What it does: carries a toy's two drive wheels, and at each end an eccentric that rocks the legs. One gear turns it.

Positions in mm along the axle from its middle:
- Gearbox: 2.1 mm holes on both sides, walls from 3.6 to 5.6.
- Gear: from −0.9 to 2.65, bore 2.27, pressed on from the negative end.
- Wheels from 5.9 to 10.6, and eccentrics from there to 14.6, on both sides. Their bores are 1.96 with a flat 0.6 from the axis.
- The two eccentrics are the same piece, with the throw square to the flat, and must stand half a turn apart.

Loads: 18 mN·m at stall, and 13 N sideways on an eccentric, 13 from the middle. 250 rpm both ways, greased, some damp.

Quantity: 100,000 a year.

The sideways load decides the material. At the wheel's shoulder, 13 N × 7.1 mm = 92 N·mm bends a 2 mm section with a flat on it, for about 170 MPa. Plastic is out; hardened bolt steel has ample margin.

A collar and a thicker seat would waste most of a turned bar. Cold heading forms them from wire at this volume, and the nickel finish resists damp.

The seat is 2.3 mm across and knurled, to grip the gear's 2.27 mm bore. The collar, 3.4 by 0.8 mm, stops the gear at 2.65 and runs 0.15 mm from the gearbox wall.

Each end has one flat, 0.6 mm from the axis, that starts at 5.9, so its shoulder sets the wheel's place. Both flats face the same way. An eccentric turned end for end then points its throw the opposite way, which gives the half turn without any setting. The ends are chamfered by 0.3 mm, and the length is 29.2 mm.

The part in CadQuery (millimetres):

```python
"""Axle. A collar and a knurled seat for its gear. The flat on each end drives the wheel and clocks the eccentric, and its shoulder stops both."""

import cadquery as cq

AXLE_D = 2
AXLE_POINT = 0.3
AXLE_FLAT = 0.6
GEAR_SEAT = 2.3
AXLE_COLLAR = (3.4, 0.8)
GEAR_HALF = 3.45
AXLE_GEAR_Z = (-0.9, 1.3)
WHEEL_Y = (5.9, 10.6)
ECCENTRIC_Y = 13
ECCENTRIC_W = 3.2
AXLE_HALF = ECCENTRIC_Y + ECCENTRIC_W / 2


def axle_profile():
    r, seat, collar, start, step = AXLE_D / 2, GEAR_SEAT / 2, AXLE_COLLAR[0] / 2, AXLE_GEAR_Z[0], GEAR_HALF - AXLE_COLLAR[1]
    return [(0, -AXLE_HALF), (r - AXLE_POINT, -AXLE_HALF), (r, AXLE_POINT - AXLE_HALF), (r, start - 0.2), (seat, start + 0.1), (seat, step), (collar, step),
            (collar, GEAR_HALF), (r, GEAR_HALF), (r, AXLE_HALF - AXLE_POINT), (r - AXLE_POINT, AXLE_HALF), (0, AXLE_HALF)]


flat = (
    cq.Workplane("XY")
    .box(4, 2 - AXLE_FLAT, AXLE_HALF + 1 - WHEEL_Y[0], centered=(True, False, False))
    .translate((0, AXLE_FLAT, WHEEL_Y[0]))
)

axle = (
    cq.Workplane("XZ")
    .polyline(axle_profile())
    .close()
    .revolve(360, (0, 0), (0, 1))
    .cut(flat)
    .cut(flat.mirror("XY"))
)

result = axle
```
